A gripper on a robot gets its air and signals from the top of the forearm. The part carries these connections and closes the opening through which hoses and wires come up.

To fit:
- A milled recess 117 × 61 mm, corner radius 10.5, about 5.5 mm below the forearm's top.
- A window 96 × 40 mm in the middle of it; everything behind the connections must pass there.
- Six M3 threads, from the middle: (±51, ±23) and (0, ±25).
- A 1 mm soft rubber gasket, squeezed to 0.8 mm.
- Motor wires at 230 V, which lie loose in the forearm under the window; metal that can be touched must be earthed.

To carry:
- Three push-in fittings, M6, hexagon 8.2 mm, for 0.6 MPa air.
- One M12 signal socket with an M16 × 1.5 body thread, hexagon 19 mm.
- The pull of hoses and a cable, and a spanner's torque.

Coolant spray, IP65. 400 a year.

All four connections screw into this plate, so its thickness is set by thread. At 5 mm the M6 fittings get five turns and the M16 × 1.5 socket just over three. With the gasket the plate stands 5.8 mm high in its recess, close to level with the forearm.

It is 6061-T6, laser cut, tapped in a jig and painted. The outline is 116 × 60 mm with 10 mm corners, 0.5 mm clear all round.

The fittings stand in a row on the centreline at −36, −25 and −14 mm. Their hexagons are 9.5 mm across corners, so an 11 mm pitch leaves 1.5 mm between them. The socket is at +34 mm, 48 mm from the nearest fitting, which leaves room for a spanner. All four lie over the window.

The six screw holes are plain 3.4 mm holes outside the window, where the gasket lies.

The plate lies on rubber, and paint all over would part it from the screw heads: a chafed motor wire could then make it and its fittings live. So the paint is masked off 8 mm wide on top round two opposite corner holes. Their screws go in without thread lock, on stainless serrated lock washers 6 mm wide, and earth the plate to the forearm. The washers take 0.5 mm, which leaves an M3 × 10 screw 3.7 mm of thread in the forearm. Once the screws are tight, a dab of paint over head and washer keeps coolant off the bare metal. The threads of the four connections are plugged during painting, so that fittings and socket are earthed through the plate.

The part in build123d (millimetres):

```python
"""Service plate."""

import math
from collections import namedtuple
from functools import cache
from build123d import *

LEAD_IN = 0.5
PITCH = {3: 0.5, 4: 0.7, 5: 0.8, 6: 1, 8: 1.25, 12: 1.75, 14: 1.5, 16: 1.5, 20: 1.5}  # from M14 on, the fine threads of plugs and the tool socket
CLEARANCE = {3: 3.4, 4: 4.5, 5: 5.5, 6: 6.6}
AIR_X = (185, 196, 207)
TOOL_SOCKET_X = 255
TOOL_SOCKET_THREAD = 16
SERVICE_X = 221
SERVICE_PLATE = (116, 60, 10)
SERVICE_T = 5
SERVICE_SCREWS = [(x, y * s) for x, y in ((-51, 23), (0, 25), (51, 23)) for s in (1, -1)]  # two opposite corner screws earth the plate: no paint on top there, 8 mm wide
Bore = namedtuple("Bore", "name face steps")  # steps from the face inward: diameter, depth, whether it is a fit; the last runs out
Holes = namedtuple("Holes", "name face points d depth kind thread", defaults=("drill", None))  # kind: drill, flat, ream, tap, or seat (a 118 degree cone)
Groove = namedtuple("Groove", "name face points width depth")  # straight between two points, or an arc through three


def tapped(name, face, points, size, depth):
    return Holes(name, face, points, round(size - PITCH[size], 2), depth + 3 * PITCH[size], "tap", (size, depth))


def tapped_through(name, face, points, size, wall):
    return tapped(name, face, points, size, wall + 2 * PITCH[size])


def through(name, face, points, size, wall):
    return Holes(name, face, points, CLEARANCE[size], wall + 0.5)


def broken(corners):
    """A turned outline (r, z); a third number chamfers that corner."""
    points = []
    for before, (r, z, *size), after in zip(corners[-1:] + corners, corners, corners[1:] + corners[:1]):
        for other in (before, after) if size else ():
            share = size[0] / math.dist((r, z), other[:2])
            points.append((r + (other[0] - r) * share, z + (other[1] - z) * share))
        if not size:
            points.append((r, z))
    return points


def turned(corners, at=Plane.XY, mode=Mode.ADD):
    with BuildSketch(Plane(at.origin, at.x_dir, -at.y_dir)) as half:
        Polygon(*broken(corners), align=None)
    revolve(half.sketch.faces(), Axis(at.origin, at.z_dir), mode=mode)


def prism(sketch, z0, z1, at=Plane.XY, mode=Mode.ADD):
    extrude(at.offset(z0) * sketch, z1 - z0, dir=at.z_dir, mode=mode)


def oblong(w, h, r, x=0, y=0):
    with BuildSketch() as outline:
        with Locations((x, y)):
            RectangleRounded(w, h, r) if r else Rectangle(w, h)
    return outline.sketch


def bore_outline(steps):
    corners, top = [(0, 1)], -1
    for d, depth, fit in steps:
        corners += [(d / 2 + LEAD_IN - min(top, 0), -top), (d / 2, -max(top, 0) - LEAD_IN)] if fit else [(d / 2, -top)]
        corners.append((d / 2, -depth))
        top = depth
    return corners + [(0, -top)]


@cache
def hole_form(d, depth, kind, thread):
    point = d / 2 * math.tan(math.radians({"flat": 0, "seat": 31}.get(kind, 20)))
    mouth = [(thread[0] / 2, 0), (thread[0] / 2, -thread[1]), (d / 2, -thread[1])] if thread else [(d / 2, 0)]
    with BuildPart() as form:
        turned([(0, 0), *mouth, (d / 2, -depth), (0, -depth - point)])
    return form.part


def groove_outline(groove):
    with BuildSketch() as outline:
        if len(groove.points) == 3:
            SlotArc(Edge.make_three_point_arc(*groove.points), groove.width)
        else:
            SlotCenterPoint((Vector(groove.points[0]) + groove.points[1]) / 2, groove.points[1], groove.width)
    return outline.sketch


def machine(features):
    for feature in features:
        if isinstance(feature, Bore):
            turned(bore_outline(feature.steps), feature.face, Mode.SUBTRACT)
        elif isinstance(feature, Groove):
            prism(groove_outline(feature), -feature.depth, 0, feature.face, Mode.SUBTRACT)
    add([place * hole_form(*f[3:]) for f in features if isinstance(f, Holes) for place in places(f.face.location, f.points)], mode=Mode.SUBTRACT)


def places(frame, points, z=0):
    return [frame * Pos(x, y, z) for x, y in points]


def service_outline():
    return oblong(*SERVICE_PLATE)


AIR_OUTLETS, TOOL_SOCKET_AT = [(x - SERVICE_X, 0) for x in AIR_X], [(TOOL_SOCKET_X - SERVICE_X, 0)]
SERVICE_HOLES = [through("plate screws", Plane.XY.offset(SERVICE_T), SERVICE_SCREWS, 3, SERVICE_T),
                 tapped_through("air fittings", Plane.XY.offset(SERVICE_T), AIR_OUTLETS, 6, SERVICE_T),
                 tapped_through("tool socket", Plane.XY.offset(SERVICE_T), TOOL_SOCKET_AT, TOOL_SOCKET_THREAD, SERVICE_T)]

with BuildPart() as plate:
    prism(service_outline(), 0, SERVICE_T)
    machine(SERVICE_HOLES)

result = plate.part
```
